- Carries a pool table's rubber cushion on the inner face of a wooden rail.
- Datum: bed surface and finished nose line; y outward, z up, x from midway between the corner of the playing area and the middle of the side pocket.
- Rail face at y = 51, from z = 0 to 43. It has four dowel holes, 10 mm wide and 31 deep, at x = ±185 and ±440, z = 15; the dowels are 50 long.
- Rubber: flat back 30 mm high, with its top at y = 32, z = 42, leaning 20 degrees toward the table as it goes down.
- Cloth 1 mm thick covers the top, wraps the nose and is stapled underneath. Its upper edge is wedged against the rail by a strip 6.3 wide and 8 high.
- Ends follow the pocket jaws: finished nose points at x = -469 (142 degrees) and x = 489 (103 degrees), both leaning 14 degrees with the top overhanging. Rubber facings 3 mm thick go under the cloth there.
- Every ball's rebound passes through it; it must not work loose.
- 600 a year.

This piece turns an upright rail face into the rubber's sloping seat. Its section is 41 mm high, 19 mm wide at the top and 34 mm at the bottom. It stops 1 mm short of the bed and of the rail's top, which leaves room for the cloth.

Pine is sawn to the section and to the jaws' angles. The ends lie 4 mm inside the finished jaws, for facing and cloth. All faces stay bare: rubber, facings and rail are glued on, and cloth covers the rest.

A rebate at the top rear, 7 mm wide and 9 mm deep, becomes a groove once the rail closes it. The 6.3 mm strip and 1 mm of cloth are 0.3 mm too wide for it, so they wedge tight.

Four 10 mm dowels place the piece on the rail and back up the glue. Their holes are 21 mm deep and leave about 6 mm of wood behind the sloping seat.

The part in CadQuery (millimetres):

```python
"""Left subrail."""

from math import cos, radians, sin, sqrt
import cadquery as cq

CLOTH = 1
HALF = 559  # half the playing width, and half of each rail's span
CUSHION_W = 51
RAIL_T = 43
ENDS = {"Left": ("corner", "tongue"), "Right": ("groove", "corner"), "End": ("corner", "corner")}
DOWEL_D = 10
SUBRAIL_DOWELS_X, SUBRAIL_DOWEL_Z, SUBRAIL_DOWEL_IN = (-440, -185, 185, 440), 15, 20
NOSE_H = 36
CROWN, TOE = (32, RAIL_T - CLOTH), (17, CLOTH)  # top and bottom of the rubber's seat
STRIP_W = 6
STRIP_H = 8
FACING_T = 3
CORNER_MOUTH, CORNER_JAW, SIDE_MOUTH, SIDE_JAW, JAW_LEAN = 127, 142, 140, 103, 14  # regulation pockets


def jaw(side, end, depth):
    """The plane of a pocket's jaw, that deep under the cloth's face."""
    setback, angle = (CORNER_MOUTH / sqrt(2), CORNER_JAW) if end == "corner" else (SIDE_MOUTH / 2, SIDE_JAW)
    a, lean = radians(angle), radians(JAW_LEAN)
    normal = (side * sin(a) * cos(lean), cos(a) * cos(lean), -sin(lean))
    plane = cq.Plane(origin=(side * (HALF - setback), 0, NOSE_H), xDir=(cos(a), -side * sin(a), 0), normal=normal)
    return cq.Workplane(plane).workplane(offset=-depth)


def between_jaws(section, hand, depth):
    length = cq.Workplane("YZ").polyline(section).close().extrude(HALF + CUSHION_W, both=True)
    for side, end in zip((-1, 1), ENDS[hand]):
        length = length.cut(jaw(side, end, depth).rect(HALF, HALF).extrude(HALF))
    return length


STRIP_Y, STRIP_Z = CUSHION_W - CLOTH - STRIP_W, CROWN[1] - STRIP_H
SUBRAIL_SECTION = [
    TOE,
    (CUSHION_W, TOE[1]),
    (CUSHION_W, STRIP_Z - CLOTH),
    (STRIP_Y, STRIP_Z - CLOTH),
    (STRIP_Y, CROWN[1]),
    CROWN,
]
hand = "Left"

wood = (
    between_jaws(SUBRAIL_SECTION, hand, CLOTH + FACING_T)
    .copyWorkplane(cq.Workplane("ZX", origin=(0, CUSHION_W, SUBRAIL_DOWEL_Z)))
    .pushPoints([(0, x) for x in SUBRAIL_DOWELS_X])
    .hole(DOWEL_D, SUBRAIL_DOWEL_IN + 1)
)

result = wood
```
